- Bridge over a laptop on a soccer robot. It carries a camera mast and a webcam, and its pads hold the laptop down.
- Datum: body centre on the deck's top; x forward, y left, mm.
- Stands on four M4 pillars, 30 high: (−170, ±40), (112, ±40).
- Laptop: 25 high, from x −163 to 105; slides out sideways below.
- Foam pads, 36 (x) x 16 x 7, glued underneath: x −140 and 70, y −71 and 38.
- Mast post, 25 (x) x 40, centred at (−31, −55), held by M5 screws from below at (−25, −64) and (−37, −46).
- Two mast stays, 5 mm rods with threaded ends: (35, 5), (−109, 23).
- Webcam foot, x 57 to 104, y −116 to −84, with a 1/4-20 thread at (82, −100).
- Someone may push the mast forward with 50 N, 331 above the deck.
- Light; five a year.

The plate has to span 282 mm between pillars without touching the laptop. A flat 4 mm sheet of 6061-T6, laser-cut, does it; ribs or folds on its underside would eat into the 5 mm gap, where the 7 mm pads are squeezed.

The push on the mast gives 50 x 299 = 14,950 N mm at the plate, about half of it to either side of the post. The weakest section lies across the middle window and a post hole, with 78 mm of width left. There the stress is about 36 MPa, so weight can come out. Three windows save 0.12 kg and leave metal under the post, the stays and the pads.

The outline is 298 x 132 mm. A tongue 56 mm wide runs out to y −122 under the webcam's foot, and only there. The holes are 4.5 mm at the pillars, 5.5 mm at the post, 6.8 mm at the webcam, and 5 mm for the stays' threads.

CAD program (CadQuery, mm):

```python
"""Mast plate. Its underside is drawn on z = 0, which is 30 above the deck's top; x and y are the body's."""

import math

import cadquery as cq

CLEAR = {3: 3.4, 4: 4.5, 5: 5.5, 6: 6.4, 8: 8.5}  # clearance holes

PILLARS = [(x, y) for x in (-170, 112) for y in (-40, 40)]  # the mast plate bridges the laptop
MAST_PLATE_T, MAST_PLATE_X, MAST_PLATE_Y, MAST_TONGUE = 4, (-178, 120), (-82, 50), (50, -122)
MAST_WINDOWS = [(-122, -26, 66, 56), (-35, 8, 84, 48), (56, -34, 74, 44)]
POST_AT = (-31, -55)
POST_SCREWS = [(6, -9), (-6, 9)]
POST_BOLTS = [(POST_AT[0] + x, POST_AT[1] + y) for x, y in POST_SCREWS]
STAY_D = 5
STAY_OFFSET = 16
STAY_TOPS = [(51, 5, 180), (-101, 9, 120)]  # x, y, and the way in which the foot lies
STAY_FEET = [
    (x + STAY_OFFSET * math.cos(math.radians(a)), y + STAY_OFFSET * math.sin(math.radians(a)))
    for x, y, a in STAY_TOPS
]
WEBCAM_AT = (82, -100)

(rear, front), (near, far), (tongue_x, tongue_y) = MAST_PLATE_X, MAST_PLATE_Y, MAST_TONGUE
plate = (
    cq.Workplane("XY")
    .polyline([
        (rear, near), (tongue_x, near), (tongue_x, tongue_y), (front - 14, tongue_y),
        (front - 14, near), (front, -far), (front, far), (rear, far),
    ])
    .close()
    .extrude(MAST_PLATE_T)
    .edges("|Z")
    .fillet(6)
)
for x, y, w, h in MAST_WINDOWS:
    window = cq.Workplane("XY").center(x, y).rect(w, h).extrude(MAST_PLATE_T).edges("|Z").fillet(8)
    plate = plate.cut(window)
for places, d in ((PILLARS, CLEAR[4]), (POST_BOLTS, CLEAR[5]), (STAY_FEET, STAY_D), ([WEBCAM_AT], 6.8)):
    plate = plate.faces(">Z").workplane(origin=(0, 0, 0)).pushPoints(places).hole(d)

result = plate
```
